We need the body of a disposable 96-well laboratory plate: one per product, 1,000,000 a year. Measure from the centre of the outline on the standing plane.

- Nests: outline 127.76 × 85.48 mm, corners R3.18, flange 6.10 mm high, ledge at least 1.27 mm. From 1 mm above it the body stays within 124.5 × 82.3 mm.
- Wells: 12 × 8 at 9 mm pitch, centred, with 8.25 mm square mouths at height 44.4 mm. Each takes 2.2 mL and must have room to freeze.
- Sealer: 1,470 N on the plane of the mouths, plate carried at its outer edge.
- Centrifuge: 12.7 kN, on a flat pad 111 × 75 × 3.5 mm or at the outer edge only.
- Stacking: onto an identical plate, bare or under a 118 × 79 × 1 mm mat.

It sees −80 °C, 121 °C when empty, ethanol, DMSO and bleach. Users must be able to pick out the corner at −x, −y.

Heat, DMSO and price point to medical polypropylene, injection moulded in one straight pull. Wells 40 mm deep with 0.5° of draft and a ball-shaped bottom of R5.5 hold 2.44 mL; 2.2 mL frozen needs 2.40. That holds under a foil. The plugs of a cap mat take up room: under one, a well takes 2.1 mL, or 1.9 to be frozen.

The walls run on below the cups as 0.8 mm webs, ending 3 mm up. On the pad they give about 1,600 mm², so 12.7 kN makes 8 MPa, and the cups hang free. At the outer edge, 28 ribs take the load to a 1.2 mm skirt on the flange; spun so, its long sides may keep a small set. The mouths stand 0.5 mm above the deck, so the platen presses on them alone.

The flange is hollow for 2 mm and slips over the 123.8 × 81.6 mm deck of the plate below. Toes on the end ribs stop it there, 119 mm apart to clear the mat. One corner is cut at 45° as the mark. Six gates sit in dimples on web crossings, for even filling.

The model, in build123d:

```python
"""Plate."""

from math import cos, radians
from build123d import *

HEIGHT = 44.4
RIM_H, RIM_DRAFT = 0.5, 10  # the lands stand proud of the deck, so that a sealer's platen bears on them alone
WALL = 1.2  # skirt and deck
DRAFT = 0.5
TIGHT_R = 0.3  # corners of wells, and roots under the deck
BASE_L, BASE_W, BASE_R = 127.76, 85.48, 3.18
FLANGE_H, FLANGE_WALL, ROOT_R = 6.1, 1.7, 0.25  # high enough to carry the skirt onto the foot in a centrifuge
STACK_DEPTH = 2  # the hollow of the flange takes the deck of the plate below
LEAD_IN, LEAD_IN_H = 0.3, 0.5  # at the mouth of that hollow; with the deck's round edge it gathers a plate set down 1 aside
MAT_ROOM = 119  # between the toes of the end ribs, which are the stacking stop, for a cap mat on the plate below
DECK_L, DECK_W = 123.8, 81.6
DECK_R, EDGE_R = 1.6, 0.8
KEY_LEG, KEY_DEPTH = 6.5, 10  # orientation corner at H1, down to a three-cornered shelf
KEY_R = 1
COLUMNS, ROWS, PITCH = 12, 8, 9
MOUTH = 8.25
WELL_DEPTH = 40  # 2.44 mL to the brim: 2.2 mL has room to freeze under a foil
CUP_R, CUP_WALL = 5.5, 1  # U bottom: a ball that reaches into the corners
PAD_D, PAD_H = 2.2, 0.1  # flat pad under each cup
BORDER, BORDER_R = 1.5, 1  # outer wall of the well block
WEB, WEB_Z, WEB_DRAFT = 0.8, 3, 1
WEB_CORNER_R = 0.6
SIDE_RIB, END_RIB = 1.8, 2
END_RIBS, END_RIB_PITCH = 3, 3 * PITCH
GATE_COLUMNS, GATE_ROWS, GATE_PITCH = 3, 2, 4 * PITCH
DIMPLE_D, DIMPLE_H = 4, 1.2
SEAT_X, SEAT_DEPTH = 57.5, 0.1
SEAT_D, RIB_SEAT_D = 3.2, 2.4
LEFT_SEATS_Y, RIGHT_SEATS_Y = (37, PITCH, -PITCH), (34, PITCH, -PITCH, -34)
DECK_Z = HEIGHT - RIM_H
FLOOR_Z = HEIGHT - WELL_DEPTH
CEILING_Z = DECK_Z - WALL
SHELF_Z = DECK_Z - KEY_DEPTH
GRID_L = (COLUMNS - 1) * PITCH + MOUTH
GRID_W = (ROWS - 1) * PITCH + MOUTH
BLOCK_L, BLOCK_W = GRID_L + 2 * BORDER, GRID_W + 2 * BORDER
KEY_CORNER = (-DECK_L / 2, -DECK_W / 2, HEIGHT / 2)
UPWARD = (Align.CENTER, Align.CENTER, Align.MIN)


def tapered(length, width, z, to_z, angle, radius=0):
    """A rectangle at z, drawn to to_z, with rounded corners; a positive angle narrows it on the way."""
    with BuildPart() as prism:
        with BuildSketch(Plane.XY.offset(z)):
            Rectangle(length, width)
        extrude(amount=to_z - z)
        draft(faces().filter_by(Plane.XY, reverse=True), Plane((0, 0, z), z_dir=(0, 0, to_z - z)), angle)
        if radius:
            fillet(edges().filter_by(Plane.XY, reverse=True), radius)
    return prism.part


def level(part, z):
    """The flat face of a part at the height z."""
    return part.faces().filter_by(Plane.XY).sort_by(lambda face: abs(face.center().Z - z))[0]


def cup(radius):
    """A half ball about the centre of a well's bottom, continued upward by a cone that clears the corners."""
    with BuildPart() as body:
        with BuildSketch(Plane.XZ):
            with BuildLine():
                arc = CenterArc((0, FLOOR_Z + CUP_R), radius, -90, 90)
                Polyline(arc @ 1, (PITCH, HEIGHT), (0, HEIGHT), arc @ 0)
            make_face()
        revolve(axis=Axis.Z)
    return body.part


def well():
    """The room in one well."""
    with BuildPart() as room:
        add(tapered(MOUTH, MOUTH, HEIGHT, 0, DRAFT, TIGHT_R))
        add(cup(CUP_R), mode=Mode.INTERSECT)
    return room.part


def cup_pocket():
    """The room under one well, between its dome and the webs."""
    with BuildPart() as room:
        add(tapered(PITCH - WEB, PITCH - WEB, WEB_Z, HEIGHT / 2, WEB_DRAFT, WEB_CORNER_R))
        add(cup(CUP_R + CUP_WALL), mode=Mode.SUBTRACT)
        with BuildSketch(Plane.XY.offset(FLOOR_Z - CUP_WALL - PAD_H)):
            Circle(PAD_D / 2)
        extrude(amount=CUP_WALL, mode=Mode.SUBTRACT)
    return room.part


def key_notch(inset):
    """What the orientation corner takes off, with its wall and shelf moved in by inset."""
    side = 2 * (KEY_LEG * cos(radians(45)) + inset)
    return Location(KEY_CORNER[:2], 45) * tapered(side, 2 * side, DECK_Z, SHELF_Z - inset, DRAFT)


with BuildPart() as plate:
    # Skirt, orientation corner and flange
    add(tapered(DECK_L, DECK_W, DECK_Z, FLANGE_H, -DRAFT))
    fillet(edges().filter_by(Plane.XY, reverse=True).sort_by_distance(KEY_CORNER)[1:], DECK_R)
    fillet(edges().sort_by_distance(KEY_CORNER)[0], KEY_R)
    add(key_notch(0), mode=Mode.SUBTRACT)
    fillet(faces().sort_by(Axis.Z)[-1].edges(), EDGE_R)
    add(tapered(BASE_L, BASE_W, 0, FLANGE_H, DRAFT, BASE_R))
    fillet(level(plate, FLANGE_H).inner_wires()[0].edges(), ROOT_R)

    # Stacking hollow, and the skirt cored from below
    add(tapered(BASE_L - 2 * FLANGE_WALL, BASE_W - 2 * FLANGE_WALL, 0, STACK_DEPTH, DRAFT, BASE_R - FLANGE_WALL), mode=Mode.SUBTRACT)
    fillet(level(plate, STACK_DEPTH).edges(), ROOT_R)
    chamfer(level(plate, 0).inner_wires()[0].edges(), LEAD_IN, LEAD_IN_H, reference=level(plate, 0))
    add(tapered(DECK_L - 2 * WALL, DECK_W - 2 * WALL, CEILING_Z, 0, -DRAFT, DECK_R - WALL) - key_notch(WALL), mode=Mode.SUBTRACT)

    # Well block, its raised top, and the ribs that carry it
    add(tapered(BLOCK_L, BLOCK_W, DECK_Z, WEB_Z, DRAFT, BORDER_R))
    add(tapered(BLOCK_L, BLOCK_W, DECK_Z, HEIGHT, RIM_DRAFT, BORDER_R))
    with GridLocations(PITCH, (DECK_W + GRID_W) / 2, COLUMNS - 1, 2):
        add(tapered(SIDE_RIB, (DECK_W - GRID_W) / 2, CEILING_Z, WEB_Z, DRAFT))
    with GridLocations((DECK_L + GRID_L) / 2, END_RIB_PITCH, 2, END_RIBS):
        add(tapered((DECK_L - GRID_L) / 2, END_RIB, CEILING_Z, STACK_DEPTH, DRAFT))
    add(tapered(MAT_ROOM, BLOCK_W, 0, WEB_Z, DRAFT), mode=Mode.SUBTRACT)

    # Roots of the ribs and corners under the deck
    corners = [e for e in edges() if any(abs(v.Z - CEILING_Z) < 1e-4 for v in e.vertices())]
    fillet([e for e in corners if e.is_interior], TIGHT_R)

    # Ejector seats
    with BuildSketch(Plane.XY.offset(DECK_Z)):
        with Locations([(-SEAT_X, y) for y in LEFT_SEATS_Y] + [(SEAT_X, y) for y in RIGHT_SEATS_Y]):
            Circle(SEAT_D / 2)
        with GridLocations(2 * SEAT_X, END_RIB_PITCH, 2, END_RIBS):
            Circle(RIB_SEAT_D / 2)
    extrude(amount=-SEAT_DEPTH, mode=Mode.SUBTRACT)

    # Domes and webs, dimples for the gates, wells
    add([place * cup_pocket() for place in GridLocations(PITCH, PITCH, COLUMNS, ROWS)], mode=Mode.SUBTRACT)
    with Locations((0, 0, WEB_Z)), GridLocations(GATE_PITCH, GATE_PITCH, GATE_COLUMNS, GATE_ROWS):
        Cone(DIMPLE_D / 2, 0, DIMPLE_H, align=UPWARD, mode=Mode.SUBTRACT)
    with GridLocations(PITCH, PITCH, COLUMNS, ROWS):
        add(well(), mode=Mode.SUBTRACT)

result = plate.part
```
